The rear wall of a bedside drawer closes a box 441.8 mm wide outside and 80 mm high. The two side walls are 12 mm thick. Each ends in three dovetails 8 mm long, centred 13, 40 and 67 mm above the lower edge, 13.8 mm wide at the tip with flanks at 76 degrees to the end face; their rounded backs reach 11.4 mm in from the box's outer face. A 6 mm bottom panel enters the wall by 4.5 mm, with its underside 9.8 mm above the lower edge, and puts about 20 N of the drawer's 80 N load on it. The wall may not add to the box's length behind the tails by more than 5 mm. 600 a year are needed, for rooms that are dry in winter and damp in summer.

With so little load, the corner joints settle this wall. It is 12 mm beech: the 8 mm tails leave 4 mm of wood behind them, so the joint does not show from the rear and stays within the length allowed.

The sockets are cut with the wall lying flat, by the same dovetail cutter that shapes the tails. They are 14 mm wide at the bottom and 10 mm at the mouth, and their rounded ends are what a turning cutter leaves, so nothing needs squaring by hand. The tails have 0.1 mm a side for glue. The bottom's groove, 5 mm deep and 6.4 mm high, runs the whole length in one pass. At both ends it runs into the lowest socket, where the tail covers it.

CAD program (FreeCAD, mm):

```python
"""Drawer back; z counts from mid height, 40 mm above the lower edge, and y runs from the inner face outward."""

import math

import FreeCAD as App
import Part
from FreeCAD import Vector

CASE_W = 552
POST_W = 42
THIN_T = 6
PANEL_GROOVE = THIN_T + 0.4  # takes plywood at its thickest
OPENING = CASE_W - 2 * POST_W
SLIDE_ROOM = 13.1
BOX_W = OPENING - 2 * SLIDE_ROOM
BOX_H = 80
WALL = 12
BOX_GROOVE = 5
TAIL_W, TAIL_L, TAIL_T, TAIL_ANGLE, TAIL_Z = 14, 8, 4.5, 76, (-27, 0, 27)  # half-blind dovetails; TAIL_T is the straight part

BOTTOM_Z = TAIL_Z[0]  # the groove runs out in the lowest tail

wide = TAIL_W / 2
narrow = wide - TAIL_L * math.tan(math.radians(90 - TAIL_ANGLE))
tail_x = BOX_W / 2 - TAIL_T

# right-hand tail at mid height: a half cone inside, a straight part running out of the end
round_end = Part.makeCone(narrow, wide, TAIL_L, Vector(0, 0, 0), Vector(0, 0, 1), 180)
round_end = round_end.rotated(Vector(0, 0, 0), Vector(1, 0, 0), -90)
round_end = round_end.rotated(Vector(0, 0, 0), Vector(0, 1, 0), 90)
round_end = round_end.translated(Vector(tail_x, 0, 0))
profile = Part.makePolygon([
    Vector(tail_x, 0, -narrow),
    Vector(tail_x, TAIL_L, -wide),
    Vector(tail_x, TAIL_L, wide),
    Vector(tail_x, 0, narrow),
    Vector(tail_x, 0, -narrow),
])
straight = Part.Face(profile).extrude(Vector(2 * TAIL_T, 0, 0))
right_tail = round_end.fuse(straight)
left_tail = right_tail.mirror(Vector(0, 0, 0), Vector(1, 0, 0))

tails = [tail.translated(Vector(0, 0, z)) for tail in (left_tail, right_tail) for z in TAIL_Z]
groove = Part.makeBox(
    BOX_W, BOX_GROOVE, PANEL_GROOVE, Vector(-BOX_W / 2, 0, BOTTOM_Z - PANEL_GROOVE / 2)
)

wall = Part.makeBox(BOX_W, WALL, BOX_H, Vector(-BOX_W / 2, 0, -BOX_H / 2))
wall = wall.cut(tails).cut(groove).removeSplitter()

result = wall
Part.show(result)
```
